A 2.5 t welding gantry runs on two floor rails, and at each rail's end something must stop it if the controls fail. This part takes the blow from the gantry's rubber buffer, which is 63 mm in diameter and centred 145 mm above the floor. It stands on a steel foot 25 mm thick, 220 mm long and 170 mm wide, anchored to the concrete. The face that meets the buffer lies 10 mm in from the foot's rail-side edge, on its centre line. Two M12 anchors sit 40 mm from that edge, 58 mm to each side, and their heads must stay within reach. The worst blow is 23 kN, along the rail. The hall is dry but dusty. We need 60 a year.

The part is a short cantilever. The force acts 145 - 25 = 120 mm above the foot, so the moment at the root is 23,000 x 120 = 2.76 million N mm.

A solid 60 mm square bar of S235 has a section modulus of 60³/6 = 36,000 mm³, which gives 77 MPa, a third of yield. A bent or ribbed bracket would save steel but need more cuts and welds. Here one saw cut makes the part, and it is then welded to the foot and painted.

The bar is 180 mm long, so its top is 205 mm above the floor. The buffer's upper edge is at 176.5 mm and meets a full face even if the foot sits a little low. At 60 mm wide it covers nearly the whole buffer and leaves 28 mm from its side to each anchor's centre.

The model, in CadQuery:

```python
"""End stop. Stands 23 kN: the portal at full speed, with its drives still pushing.
x counts from the face that meets the buffer, away from the rail, and z from the top of the foot, 25 mm above the floor."""

import cadquery as cq

STOP_POST = 60
STOP_H = 180

result = cq.Workplane("XY").box(STOP_POST, STOP_POST, STOP_H, centered=(False, True, False))
```
